Until they are soldered, the eight contacts of an RJ45 port need something to hold their 0.5 mm square legs in position, and it must insulate, stand soldering heat and meet V-0. With x from the port's middle and y from the jack's front, the legs stand at (3.57, 10.4), (2.55, 6.8), (1.53, 10.4), (−0.51, 8.0), (0.51, 9.2), (−1.53, 6.8), (−2.55, 10.4) and (−3.57, 6.8). It sits in a recess under the jack's moulding, 10.5 wide, y 5.4 to 11.8 and 1.2 high, which the circuit board closes from below, and it has to stay there while the jack is turned over; 1.2 million a year.

At this number it should be the simplest moulding possible: a flat plate of PBT-GF30 V0, 10.4 x 6.3 x 1.2 mm, with all its holes along the mould's opening direction and no slides.

The holes are round, 0.6 mm. A 0.5 mm square leg measures 0.71 mm over its corners, so the corners bite and hold without glue. The closest holes are 1.57 mm apart, which leaves 0.97 mm of plastic between them.

A plain press fit in the recess would need tight tolerances on both mouldings. Instead, four small ribs, two on each side, stand out to 10.8 mm at the foot and are crushed by about 0.15 mm a side. The plate's edges have 0.6 degrees of draft. Over 1.2 mm that takes off only 0.013 mm a side, too little to lead it in: at the top, which enters first, the ribs would still measure 10.76 mm. So their top 0.3 mm slopes back to the plate's width of 10.4 mm, which enters the 10.5 mm recess freely.

Lengthwise the plate needs the same play as in width: at the recess's full 6.4 mm, a few hundredths on either moulding would make its ends a press fit after all. It is therefore 6.3 mm long, from y 5.45 to 11.75, which leaves 0.05 mm at each end.

The model, in FreeCAD:

```python
"""Contact carrier. A port's contacts are stitched into its holes from their reels; four crush ribs hold it in the housing."""

import math

import FreeCAD as App
import Part
from FreeCAD import Vector

PIN_PITCH = 1.02
DRAFT = 0.6
CARRIER_Y, CARRIER_L, CARRIER_W, CARRIER_H, CRUSH, STITCH_HOLE = 5.45, 6.3, 10.4, 1.2, 0.2, 0.6  # 0.1 shorter than its recess
LEAD_IN = 0.3  # height over which the ribs slope back to the plate's width
HIGH_R = 1.3
LOW_R = 1.9
ROW_Y = 6.8
ROW_PITCH = 1.2
PIN_XS = [(3.5 - i) * PIN_PITCH for i in range(8)]  # pins 1 to 8
ROW_YS = [ROW_Y + i * ROW_PITCH for i in range(4)]
SHORT, LONG = (LOW_R, ROW_YS[0], 0), (HIGH_R, ROW_YS[3], 0)  # contacts, as (hairpin's radius, tail's y, step sideways)
LOW_CROSS, HIGH_CROSS = (LOW_R, ROW_YS[1], -PIN_PITCH), (HIGH_R, ROW_YS[2], PIN_PITCH)
PINS = list(zip(PIN_XS, [LONG, SHORT, LONG, LOW_CROSS, HIGH_CROSS, SHORT, LONG, SHORT]))
TAILS = [(x + step, y) for x, (_, y, step) in PINS]


def drafted_block(width, length):
    """Block of the carrier's height, centred on the origin, its four sides drafted inwards from the bottom."""
    x, y = width / 2, length / 2
    inset = CARRIER_H * math.tan(math.radians(DRAFT))
    block = Part.makeWedge(
        -x, 0, -y, -y + inset, -x + inset,
        x, CARRIER_H, y, y - inset, x - inset,
    )
    return block.rotated(Vector(0, 0, 0), Vector(1, 0, 0), 90)


center_y = CARRIER_Y + CARRIER_L / 2
plate = drafted_block(CARRIER_W, CARRIER_L).translated(Vector(0, center_y, 0))

# Each crush rib is the outer half of a square block set cornerwise in the plate's side
rib = drafted_block(CRUSH * math.sqrt(2), CRUSH * math.sqrt(2)).rotated(Vector(0, 0, 0), Vector(0, 0, 1), 45)
ribs = [
    rib.translated(Vector(x, center_y + y, 0))
    for x in (-CARRIER_W / 2, CARRIER_W / 2)
    for y in (-CARRIER_L / 4, CARRIER_L / 4)
]

holes = [Part.makeCylinder(STITCH_HOLE / 2, CARRIER_H + 2, Vector(x, y, -1)) for x, y in TAILS]
carrier = plate.multiFuse(ribs).removeSplitter().cut(holes)

# The sloped sides trim only the ribs' tops; the plate lies within them
spread = CARRIER_H * CRUSH / LEAD_IN
profile = [
    (-CARRIER_W / 2 - 2 * spread, -CARRIER_H),
    (CARRIER_W / 2 + 2 * spread, -CARRIER_H),
    (CARRIER_W / 2 - spread, 2 * CARRIER_H),
    (-CARRIER_W / 2 + spread, 2 * CARRIER_H),
]
points = [Vector(x, center_y - CARRIER_L, z) for x, z in profile]
slopes = Part.Face(Part.makePolygon(points + points[:1])).extrude(Vector(0, 2 * CARRIER_L, 0))

result = carrier.common(slopes)
Part.show(result)
```
